A valve's knob has a window, 70 degrees wide between radii of 10 and 15.5 mm, through which the user reads open or shut from printed marks on a piece that stays still. That piece is carried by the valve's cover, on a knurled spigot 21 mm in diameter and 4 mm tall; taking the spigot's foot as zero, the hollow knob turns round it with a ceiling that comes down to 18 mm, a side wall of at least 37.4 mm inside diameter, and a central boss up to 18.4 mm in diameter that narrows to 15 mm below 10.5 mm and reaches down to 5 mm. It carries no load beyond its own grip, lives between -40 and +74 °C, and is needed 2,000 times a year.

The marks should sit close under the window, but the only fixed support is low down and the knob's boss hangs between. So I make a sleeve with a flange at its top, injection moulded in ABS, which takes print.

The flange is 34 mm across, enough to fill the window out to 31 mm, and its top is at 17 mm, about 1 mm below the ceiling at its lowest. Flange and sleeve are both about 1.8 mm thick, so they cool evenly.

The lowest 3 mm of the bore is parallel at 20.9 mm, 0.1 mm under the spigot. That stretches the sleeve by 0.5%, about 11 MPa, and the knurl stops it turning. Above the grip the bore widens to about 21.7 mm, which clears the boss and lets the core draw out upward. The sleeve's outside widens upward as well, so the other mould half leaves downward.

The model, in build123d:

```python
"""Indicator."""

from build123d import *

DRAFT = 0.02  # of the mouldings, per mm
SPIGOT_D = 21
FLAG_D, FLAG_H, FLAG_WALL, FLAG_GRIP = 34, 17, 1.8, 3
UP = (Align.CENTER, Align.CENTER, Align.MIN)
CUT = Mode.SUBTRACT


def rod(d, z0, z1, mode=Mode.ADD, top=None):
    """A round feature on the axis; with top it tapers to that diameter."""
    with Locations((0, 0, z0)):
        if top is None:
            Cylinder(d / 2, z1 - z0, align=UP, mode=mode)
        else:
            Cone(d / 2, top / 2, z1 - z0, align=UP, mode=mode)


with BuildPart() as flag:
    sleeve = SPIGOT_D + 2 * FLAG_WALL
    rod(sleeve, 0, FLAG_H - FLAG_WALL, top=sleeve + 2 * DRAFT * FLAG_H)
    rod(FLAG_D, FLAG_H - FLAG_WALL, FLAG_H)
    rod(SPIGOT_D - 0.1, 0, FLAG_GRIP, CUT)
    rod(SPIGOT_D - 0.1, FLAG_GRIP, FLAG_H, CUT, top=SPIGOT_D + 2 * DRAFT * FLAG_H)

result = flag.part
```
